- Holds up the tablet stand of a field robot. The user can loosen a knob to turn the tablet or raise it by up to 15 mm.
- Datum: the floor of the socket, with the pole fully down.
- Socket: 25.4 mm bore, 75 mm deep. An M8 knob screw presses on the pole from the side, 23 mm above the floor.
- Stand head: a 25.4 mm blind bore fits over the top and ends 225 mm above the datum. One M6 bolt passes crosswise through head and pole at 209 mm.
- A hand may push the tablet sideways with 100 N, up to 370 mm above the socket's mouth.
- Rain, dust and daily handling.
- 20 a year.

Both bores are round and the pole has to slide and turn in one of them, so it is a plain round tube. An outside diameter of 25 mm leaves 0.4 mm for coating and easy sliding. The length is 225 mm, so the tube bottoms in socket and head alike.

The greatest bending is at the socket's mouth: 100 N x 370 mm = 37 N m. With a 2 mm wall the section modulus is 770 mm³, which gives 48 MPa. 6061-T6 takes several times that, and the wall also has to resist the knob's point.

The tube is sawn, then drilled once: a 6.6 mm hole straight across, 16 mm below the top, for the M6 bolt that keeps the head from turning. The lower end has no holes, so the knob can clamp at any angle, and it still meets the tube when that is raised by 15 mm. Powder coating finishes it.

CAD program (CadQuery, mm):

```python
"""Stand pole."""

import cadquery as cq

CLEARANCE = {3: 3.4, 4: 4.5, 5: 5.5, 6: 6.6, 8: 9, 10: 10.5, 12: 12.5}

POLE_D = 25
POLE_L = 225
STAND_WALL = 2
CROSS_BOLT = 16

result = (
    cq.Workplane("XY")
    .circle(POLE_D / 2)
    .circle(POLE_D / 2 - STAND_WALL)
    .extrude(POLE_L)
    .cut(
        cq.Workplane("XZ")
        .center(0, POLE_L - CROSS_BOLT)
        .circle(CLEARANCE[6] / 2)
        .extrude(POLE_D / 2, both=True)
    )
)
```
